The front bearing of a servomotor sits in the flange against a shoulder, and something has to keep its outer ring from moving rearward.

Datum is the bearing's rear face, on the axis. The bearing is 47 mm outside, and its inner ring, 28.6 mm across, turns. It stands 0.2 mm proud of the flange's hub. Three bosses level with the hub have M3 threads at 28.5 mm radius, at 90°, 210° and 330°. The flange is open to 74 mm diameter.

The difficulty is access. The rotor is finished when the flange goes on. Behind the bearing the shaft is 26 mm thick for 11.5 mm, and then the rotor begins, up to 44.8 mm across. Screws can be reached only from the rear, past the rotor.

A spring pushes the rotor forward with 60 N. The user may push it rearward with 50 N, plus shocks when a hub is fitted. 8,000 a year.

A closed ring can't pass the finished rotor, so this one is a C. Its mouth is 28 mm wide and slips sideways over the 26 mm shaft with 1 mm on each side.

It is stamped from 2.5 mm mild steel and zinc plated. The 42 mm bore overlaps the 47 mm outer ring by 2.5 mm and stays well clear of the turning inner ring. Even with the mouth, it holds the bearing round about 280°.

Three ears carry 3.4 mm holes at 28.5 mm radius, where a straight driver passes beside the rotor. The ears reach 34 mm, inside the flange's 37 mm. As the bearing stands 0.2 mm proud, the screws spring the ears down onto the bosses, and that presses on the ring without any shim. The spring leaves only 10 N in hand against the user's 50 N, so the plate is there for the shocks.

CAD program (FreeCAD, mm):

```python
"""Bearing retainer. Clamps the front bearing's outer ring; its mouth lets it slide in sideways over the shaft, in front of the finished rotor.

z = 0 is the plate's rear face, and z runs forward: the face at z = 2.5 lies on the bearing's rear face.
"""

import math
import FreeCAD as App
import Part
from FreeCAD import Vector

CLEARANCE = {3: 3.4, 4: 4.5}
SMALL_SCREW = 3
RETAINER_T = 2.5
RETAINER_OD = 54
RETAINER_EAR_R = 5.5
RETAINER_MOUTH = 28
RETAINER_SCREW_R = 28.5  # a straight driver passes beside the rotor
ABUTMENT_D = 42


def polar(radius, degrees):
    return Vector(radius * math.cos(math.radians(degrees)), radius * math.sin(math.radians(degrees)), 0)


THIRDS = (90, 210, 330)
RETAINER_SCREWS = [polar(RETAINER_SCREW_R, a) for a in THIRDS]


def eared_outline(across, ear_r, screw_r):
    """A round plate with an ear for each of three screws, as a closed wire."""
    flank = math.degrees(math.acos((across / 2 - ear_r) / screw_r))
    arcs = []
    for angle in THIRDS:
        screw = polar(screw_r, angle)
        arcs.append([screw + polar(ear_r, angle + turn) for turn in (-flank, 0, flank)])
        arcs.append([polar(across / 2, angle + turn) for turn in (flank, 60, 120 - flank)])
    edges = []
    for arc, following in zip(arcs, arcs[1:] + arcs[:1]):
        edges.append(Part.Arc(*arc).toShape())
        edges.append(Part.LineSegment(arc[-1], following[0]).toShape())
    return Part.Wire(edges)


RETAINER_OUTLINE = eared_outline(RETAINER_OD, RETAINER_EAR_R, RETAINER_SCREW_R)

plate = Part.Face(RETAINER_OUTLINE).extrude(Vector(0, 0, RETAINER_T))

# The bore and the mouth are one opening
half_mouth = RETAINER_MOUTH / 2
mouth_top = -math.sqrt((ABUTMENT_D / 2) ** 2 - half_mouth ** 2)
right = Vector(half_mouth, mouth_top, 0)
left = Vector(-half_mouth, mouth_top, 0)
opening = Part.Face(Part.Wire([
    Part.Arc(right, Vector(0, ABUTMENT_D / 2, 0), left).toShape(),
    *Part.makePolygon([
        left,
        Vector(-half_mouth, -RETAINER_OD, 0),
        Vector(half_mouth, -RETAINER_OD, 0),
        right,
    ]).Edges,
])).extrude(Vector(0, 0, RETAINER_T))
retainer = plate.cut(opening)

mouth_corners = [
    e for e in retainer.Edges
    if abs(e.CenterOfMass.z - RETAINER_T / 2) < 1e-4
    and abs(abs(e.CenterOfMass.x) - half_mouth) < 1e-4
]
retainer = retainer.makeFillet(1.5, mouth_corners)

for screw in RETAINER_SCREWS:
    retainer = retainer.cut(Part.makeCylinder(CLEARANCE[SMALL_SCREW] / 2, RETAINER_T, screw))

result = retainer
Part.show(result)
```
